Design the starboard half of the flooded outer hull of a survey vehicle; one is needed. Datum: x runs aft from the nose tip, heights from the hull's axis. The half reaches from x 325 to 1,975 and meets the port half on the vertical centre plane. Outside radius is 163 mm to x 1,441. Beyond that it is 163 − 6.79e-5 s² − 1.332e-7 s³, with s measured from 1,441. Rings inside will be cut to fit your inner face.

The nose is held by M4 countersunk screws at x 347 and 370, at axis height. Two 10 mm wing spars leave at x 1,240 and 1,305, 8.5° below horizontal, and the wing floods from between them. Antenna stems of 18 and 16 mm pass the top seam at x 1,530 and 1,712; the first leans 5° aft. A 25 mm lifting band at x 454 carries 550 N. Air must escape on top and water enter below. Expect sun and salt water.

Water stands on both sides of this skin, so it needs shape and stiffness, not pressure strength. I thermoform it from ASA, which bears sunlight, with a 4.3 mm wall. Splitting the hull on its centre plane gives a half round with no undercut, so it lifts straight off a simple form. That matters when only one is made.

All openings are routed or drilled afterwards. Three notches along both the top and bottom edges, at x 399, 872 and 1,365, become slots of 70 × 4 mm when the halves meet. Lying on the seam, they are at the highest and lowest points, where air and water collect. Two more slots of 70 × 5 mm are in the side, and a vent hole of 8 mm is shared on the top seam at x 344.

The spar holes are 10.5 mm, with a third between them to flood the wing. The antenna holes are 20 mm, which clears the leaning stem. The nose screws get 4.5 mm holes countersunk to 9.2 mm, so their heads lie flush.

CAD program (CadQuery, mm):

```python
"""Hull starboard."""

import math
import cadquery as cq

BOND = 0.1  # glue line
NOSE = 325
BODY_END = 1441
HULL_R = 163
TAIL_SQUARE, TAIL_CUBE = 6.79e-5, 1.332e-7  # Myring tail of 25 degrees
SKIN = 4.3
JOINT_X = 1975
SLOT_L, SEAM_SLOT_W, SIDE_SLOT_W = 70, 4, 5
SEAM_SLOTS = (399, 872, 1365)  # air leaves on top; the same three flood from below
SIDE_SLOTS, SIDE_SLOT_Z = (402, 1455), -24
NOSE_SCREWS, VENT_X, VENT_D = (347, 370), 344, 8
SADDLES = (400, 1240, 1305)
WING_DROOP = 8.5
SPAR_D = 10
WING_FLOOD_X = sum(SADDLES[1:]) / 2
MAST_X = 1530
WHIP_X = 1712
DECK_HOLE = 20
SCREW_D, SCREW_SINK = 4.5, 9.2
BORE_DEPTH = 7


def radius(x, inset=0.0):
    """The hull's contour behind the nose, or the contour that lies inset inside it."""
    return HULL_R - TAIL_SQUARE * max(x - BODY_END, 0) ** 2 - TAIL_CUBE * max(x - BODY_END, 0) ** 3 - inset * math.hypot(1, slope(x))


def slope(x):
    return -2 * TAIL_SQUARE * max(x - BODY_END, 0) - 3 * TAIL_CUBE * max(x - BODY_END, 0) ** 2


def half_body(x0, x1, inset=0.0):
    """The starboard half of the body, solid from the axis out."""
    tail = [BODY_END + (x1 - BODY_END) * k / 8 for k in range(1, 9)]
    return (
        cq.Workplane("XZ")
        .moveTo(x0, radius(x0, inset))
        .lineTo(BODY_END, radius(BODY_END, inset))
        .spline(
            [(x, radius(x, inset)) for x in tail],
            tangents=[(1, slope(BODY_END)), (1, slope(x1))],
            includeCurrent=True,
        )
        .lineTo(x1, 0)
        .lineTo(x0, 0)
        .close()
        .revolve(180, (0, 0, 0), (-1, 0, 0))
    )


half = half_body(NOSE + BOND, JOINT_X - BOND).cut(half_body(NOSE - 5, JOINT_X + 5, SKIN))

seam_slots = (
    cq.Workplane("XY")
    .pushPoints([(x, 0) for x in SEAM_SLOTS])
    .slot2D(SLOT_L, SEAM_SLOT_W)
    .extrude(HULL_R + 5, both=True)
)
deck_holes = (
    cq.Workplane("XY")
    .pushPoints([(VENT_X, 0)])
    .circle(VENT_D / 2)
    .pushPoints([(MAST_X, 0), (WHIP_X, 0)])
    .circle(DECK_HOLE / 2)
    .extrude(HULL_R + 5)
)
side_slots = (
    cq.Workplane("XZ")
    .pushPoints([(x, SIDE_SLOT_Z) for x in SIDE_SLOTS])
    .slot2D(SLOT_L, SIDE_SLOT_W)
    .extrude(HULL_R + 5, both=True)
)
half = half.cut(seam_slots).cut(deck_holes).cut(side_slots)

# countersunk nose screws
nose_screw = (
    cq.Workplane("XY")
    .polyline([
        (0, HULL_R + 1),
        (SCREW_SINK / 2 + 1, HULL_R + 1),
        (SCREW_D / 2, HULL_R - (SCREW_SINK - SCREW_D) / 2),
        (SCREW_D / 2, HULL_R - BORE_DEPTH),
        (0, HULL_R - BORE_DEPTH),
    ])
    .close()
    .revolve(360, (0, 0, 0), (0, 1, 0))
)
for x in NOSE_SCREWS:
    half = half.cut(nose_screw.translate((x, 0, 0)))

# wing spars and the flood hole between them
spars_and_flood = (
    cq.Workplane("XZ", origin=(0, HULL_R + 1, 0))
    .pushPoints([(x, 0) for x in (*SADDLES[1:], WING_FLOOD_X)])
    .circle((SPAR_D + 0.5) / 2)
    .extrude(BORE_DEPTH + 1)
    .rotate((0, 0, 0), (1, 0, 0), -WING_DROOP)
)
result = half.cut(spars_and_flood)
```
